- One of nine blades in a fan wheel that blows 980 m³/h at about 225 Pa into an open box, without a scroll housing.
- It stands between two flat aluminium discs, 70 mm apart and 380 mm in diameter. The upper one is flat only outside radius 127 mm.
- Both discs have the same joint points for each blade: one at radius 137.8 mm, the other at 175.9 mm and 22.6° behind it in the direction of rotation.
- At 1,150 rpm every gram at radius 165 mm pulls outwards with 0.001 x 120.4² x 0.165 = 2.4 N.
- The wheel runs day and night in coarsely filtered air, 5 to 40 °C. It is balanced after assembly, so blades must be alike.
- Quantity: 13,500 a year.

At 13,500 a year a small die pays, and it makes every blade alike, which helps balancing. The blade is stamped and folded from 1 mm aluminium 5052-H32, then tumbled to remove burrs.

It leans back against the rotation, which builds pressure without a scroll. It runs from radius 140 to 188.7 mm, at 24° to the circumference inside and about 35° outside.

Four tabs fold over onto the discs, each with a 3.3 mm rivet hole. A tab can't fold cleanly along a curve, so the blade has a straight 22 mm at each end and a 160 mm radius between. The tabs are 18 mm long, with 2 mm of relief at each side. The inner ones start at radius 127.4 mm, just on the upper disc's flat.

The blade weighs about 21 g and pulls with 50 N. Held at both discs, it bends with 50 x 70 / 12 = 292 Nmm. Two tabs, 29 mm wide between them at their holes, then see 60 MPa; this alloy yields above 150 MPa.

The model, in CadQuery:

```python
"""Fan blade."""

from math import cos, radians, sin
import cadquery as cq

SHEET, BEND_R = 1, 1
FOLD = SHEET + BEND_R  # from an outside face to the end of its bend
RIVET_HOLE = 3.3
TAB, TAB_HOLE, RELIEF = 15, 8, 2
BLADE = (140, 0), 66, [22, (160, 19), 22]
BLADE_H = 70


def step(point, heading, distance):
    """The point at a distance from another along a heading."""
    angle = radians(heading)
    return point[0] + distance * cos(angle), point[1] + distance * sin(angle)


# The lines and arc of the curved strip, metal on the left
start, heading, (first, (radius, turn), last) = BLADE
end_heading = heading + turn
mid_heading = heading + turn / 2

arc_start = step(start, heading, first)
centre = step(arc_start, heading + 90, radius)
arc_mid = step(centre, mid_heading - 90, radius)
arc_end = step(centre, end_heading - 90, radius)
end = step(arc_end, end_heading, last)

blade = (
    cq.Workplane("XY")
    .moveTo(*start)
    .lineTo(*arc_start)
    .threePointArc(arc_mid, arc_end)
    .lineTo(*end)
    .lineTo(*step(end, end_heading + 90, SHEET))
    .lineTo(*step(arc_end, end_heading + 90, SHEET))
    .threePointArc(
        step(arc_mid, mid_heading + 90, SHEET),
        step(arc_start, heading + 90, SHEET),
    )
    .lineTo(*step(start, heading + 90, SHEET))
    .close()
    .extrude(BLADE_H)
)

# A tab above and below each of the straights
BLADE_TABS = [
    (step(start, heading, first / 2), heading, first),
    (step(arc_end, end_heading, last / 2), end_heading, last),
]

for middle, along, length in BLADE_TABS:
    across = cq.Plane(
        origin=(*middle, 0),
        xDir=(*step((0, 0), along + 90, 1), 0),
        normal=(*step((0, 0), along, 1), 0),
    )
    ends = (
        cq.Workplane(across)
        .pushPoints([(0, 0), (0, BLADE_H)])
        .rect(2 * FOLD, 2 * (FOLD + SHEET))
        .extrude(length / 2, both=True)
    )
    tabs = (
        cq.Workplane(across)
        .moveTo(TAB, 0)
        .lineTo(FOLD, 0)
        .tangentArcPoint((0, FOLD), relative=False)
        .lineTo(0, BLADE_H - FOLD)
        .tangentArcPoint((FOLD, BLADE_H), relative=False)
        .lineTo(TAB, BLADE_H)
        .lineTo(TAB, BLADE_H - SHEET)
        .lineTo(FOLD, BLADE_H - SHEET)
        .tangentArcPoint((SHEET, BLADE_H - FOLD), relative=False)
        .lineTo(SHEET, FOLD)
        .tangentArcPoint((FOLD, SHEET), relative=False)
        .lineTo(TAB, SHEET)
        .close()
        .extrude(length / 2 - RELIEF, both=True)
    )
    blade = blade.cut(ends).union(tabs)

rivet_holes = (
    cq.Workplane("XY")
    .pushPoints([step(middle, along + 90, TAB_HOLE) for middle, along, _ in BLADE_TABS])
    .circle(RIVET_HOLE / 2)
    .extrude(BLADE_H)
)

result = blade.cut(rivet_holes)
```
